Needed 4,000 times a year, this part drives and steers a tape robot along a case floor and keeps its left edge down. Measured left from the case's centreline, up from the floor and back from the case's front, the robot's steel pinion (16 teeth, module 0.8, 20°) has its axis at 95.5 mm, lies 5 to 9 mm up and travels from 177 to 520 mm with up to 17 N; two plastic pins, 4.06 mm thick and 168 mm apart, stand at 107 mm, reach 6 mm up and travel between 9 and 520 mm. The robot's base plate ends at 111.5 mm with its top 4 mm up, its upright mast ends at 101 mm, and its motor bracket covers the pinion 11 mm up, out to 104 mm. Cartridges cross over the part 10.4 mm up. The floor has M3 collars 4.2 mm across and 1.2 mm high at 119 mm, 90, 270 and 450 mm back, for M3x4 screws with flanges 6.9 mm across. End walls stand at 1 and 537 mm, the front one only 8.8 mm high outside 108 mm, and the part goes in over it from the front after the robot, then sideways under the bracket and down over the pins, without adjustment.

Mesh must come right without adjustment, so the teeth and the groove that steers the robot are one moulding. Where the screws let it settle no longer matters, because the pins follow it.

The pitch line lies 5 mm from the groove's middle, which leaves 0.1 mm of mesh play. The groove is 4.3 mm wide for pins of 4.06 mm. Its walls end 0.3 mm above the base plate and hold it down. The pins' play of 0.12 mm each way can use up the mesh play, but the rack's teeth are thinned by 0.08 mm and still leave 0.06 mm between the flanks. The tooth tips pass the robot's mast by 0.28 mm, or by 0.14 mm with the pins hard over.

The material is PA6-GF30, stiff over 532 mm, and a good partner for a steel pinion. The teeth cover only the 360 mm that the pinion needs, and lie along the mould's pull.

A 2.4 mm skirt stands on the floor outside the base plate, 2.1 mm clear of it. Three bosses take the screws in counterbores. The middle hole is round, and the outer ones are slots with 1.2 mm each way round the collars for growth. With round counterbores, 7.8 mm wide at the seat, the rack couldn't use it: the 6.9 mm screw flanges would stop it after 0.44 mm. Swelling of about 0.2% in damp air takes 0.36 mm of that over the 180 mm between screws, and would leave next to nothing for warmth and moulding errors. So the two outer counterbores and their bosses are drawn out by 1.6 mm along the rack too, to 9.6 and 13.2 mm. That gives the flanges 1.24 mm each way, and the slots' 1.2 mm can be used. Swelling leaves 0.84 mm of it, or 0.44 mm if the rack also sits hard over in the middle hole, which has 0.4 mm of play.

The part in FreeCAD (millimetres):

```python
"""Floor rack. The robot's pins (glides) run in a groove beside the teeth, which sets the mesh; the groove's walls hold the robot's base plate (sled) down.

x runs to the right from the case's centreline, so the part lies at negative x; y runs back from the case's front; z = 0 is the underside of the 1.2 mm floor.
"""

from math import pi, radians, tan
import FreeCAD as App
import Part
from FreeCAD import Vector

FLOOR = 1.2
DRAFT = 0.5
COLLAR_CLEAR = 5
MAGAZINE_Y = 255.5
COLUMN = 113
COLUMNS = [COLUMN * (i - 1.5) for i in range(4)]
MODULE = 0.8
PINION_TEETH = 16
GEAR_W = 4
MESH_PLAY = 0.1
PINION_R, TOOTH = MODULE * PINION_TEETH / 2, MODULE * pi
MESH_R = PINION_R + MESH_PLAY
SLED_Y = MAGAZINE_Y + COLUMNS[1]
SLED_T = 2.5
SLED_Z = 2.7
DECK_Z = SLED_Z + SLED_T
RAIL_Y = 270
RAIL_L = 532
RAIL_X = 119
RAIL_SCREWS = (-180, 0, 180)
RAIL_FOOT = 4
RACK_Y = (170, 530)
RACK_TOP = 10.2
GLIDE_X = -107
GLIDE_D = 4
GLIDE_TOP = 7.2
MOTOR_AT = (95.5, 94)
GEAR_Z = RACK_TOP - GEAR_W
UP = Vector(0, 0, 1)


def about(middle, size):
    return middle - size / 2, middle + size / 2


def block(x, y, z):
    return Part.makeBox(x[1] - x[0], y[1] - y[0], z[1] - z[0], Vector(x[0], y[0], z[0]))


def drawn_out(x, y, end, middle):
    """Slot shape centred on (x, y): a half-round end at the back, the same end turned to the front, and the middle between them."""
    return middle.multiFuse([end, end.rotated(Vector(x, y, 0), UP, 180)]).removeSplitter()


def bosses(d, z, draft=DRAFT):
    """Bosses at the rack's screws, from z[0], where they have their size, down to z[1]. Like the holes, the outer ones are drawn out along y, so that the screws' flanges leave the rack room to grow."""
    x, height = -RAIL_X, z[0] - z[1]
    top = d / 2
    foot = top - height * tan(radians(draft))
    shapes = []
    for screw in RAIL_SCREWS:
        y = RAIL_Y + screw
        if screw == 0:
            shapes.append(Part.makeCone(foot, top, height, Vector(x, y, z[1])))
            continue
        end = Part.makeCone(foot, top, height, Vector(x, y + 0.8, z[1]), UP, 180)
        corners = [(x - foot, z[1]), (x + foot, z[1]), (x + top, z[0]), (x - top, z[0]), (x - foot, z[1])]
        profile = Part.makePolygon([Vector(px, y - 0.8, pz) for px, pz in corners])
        shapes.append(drawn_out(x, y, end, Part.Face(profile).extrude(Vector(0, 1.6, 0))))
    return shapes


def screw_slots(at, d, z):
    """Holes for a long plastic guide: round at its middle screw, and drawn out along y at the others."""
    middle = sum(y for _, y in at) / len(at)
    height = z[1] - z[0]
    shapes = []
    for x, y in at:
        if y == middle:
            shapes.append(Part.makeCylinder(d / 2, height, Vector(x, y, z[0])))
        else:
            end = Part.makeCylinder(d / 2, height, Vector(x, y + 0.8, z[0]), UP, 180)
            shapes.append(drawn_out(x, y, end, block(about(x, d), about(y, 1.6), z)))
    return shapes


def rack_line(span, gap_at, pitch_line, up=1):
    """Corners of rack teeth from span[0] to span[1], with a gap at gap_at; it starts and ends at root level."""
    slope, half = tan(radians(20)), TOOTH / 4 - 0.04
    corners = [(-1, -1.25), (-1, 0.9), (1, 0.9), (1, -1.25)]
    middles = [gap_at + (k + 0.5) * TOOTH for k in range(-200, 200) if span[0] + TOOTH / 2 < gap_at + (k + 0.5) * TOOTH < span[1] - TOOTH / 2]
    teeth = [(m + s * (half - h * MODULE * slope), pitch_line + up * h * MODULE) for m in middles for s, h in corners]
    return [(span[0], teeth[0][1]), *teeth, (span[1], teeth[0][1])]


RACK_SCREWS = [(-RAIL_X, RAIL_Y + y) for y in RAIL_SCREWS]

teeth = [(x, y) for y, x in rack_line(RACK_Y, SLED_Y + MOTOR_AT[1], -MOTOR_AT[0] - MESH_R)]
run, groove, roof, face, back = about(RAIL_Y, RAIL_L), about(GLIDE_X, GLIDE_D + 0.3), GLIDE_TOP + 0.8, teeth[0][0], -116

outline = [*teeth, (groove[1], RACK_Y[1]), (groove[1], RACK_Y[0]), teeth[0]]
rack = Part.Face(Part.makePolygon([Vector(x, y, GEAR_Z) for x, y in outline])).extrude(Vector(0, 0, GEAR_W))
rack = rack.fuse(block((back, face), run, (roof, RACK_TOP)))
for x in ((groove[0] - 2, groove[0]), (groove[1], face - 0.1)):
    rack = rack.fuse(block(x, run, (DECK_Z + 0.3, roof)))

# The wedge narrows along its own y, which is then turned up to z
inset = (roof - FLOOR) * tan(radians(DRAFT))
wall = Part.makeWedge(
    back + inset, FLOOR, -run[1] + inset, -run[1], back,
    back + 2.4 - inset, roof, -run[0] - inset, -run[0], back + 2.4,
).rotated(Vector(0, 0, 0), Vector(1, 0, 0), 90)

rack = rack.multiFuse([wall, *bosses(11.6, (RACK_TOP, FLOOR))]).removeSplitter()
for hole in bosses(8, (RACK_TOP, RAIL_FOOT), 1) + screw_slots(RACK_SCREWS, COLLAR_CLEAR, (FLOOR, RAIL_FOOT)):
    rack = rack.cut(hole)

result = rack.removeSplitter()
Part.show(result)
```
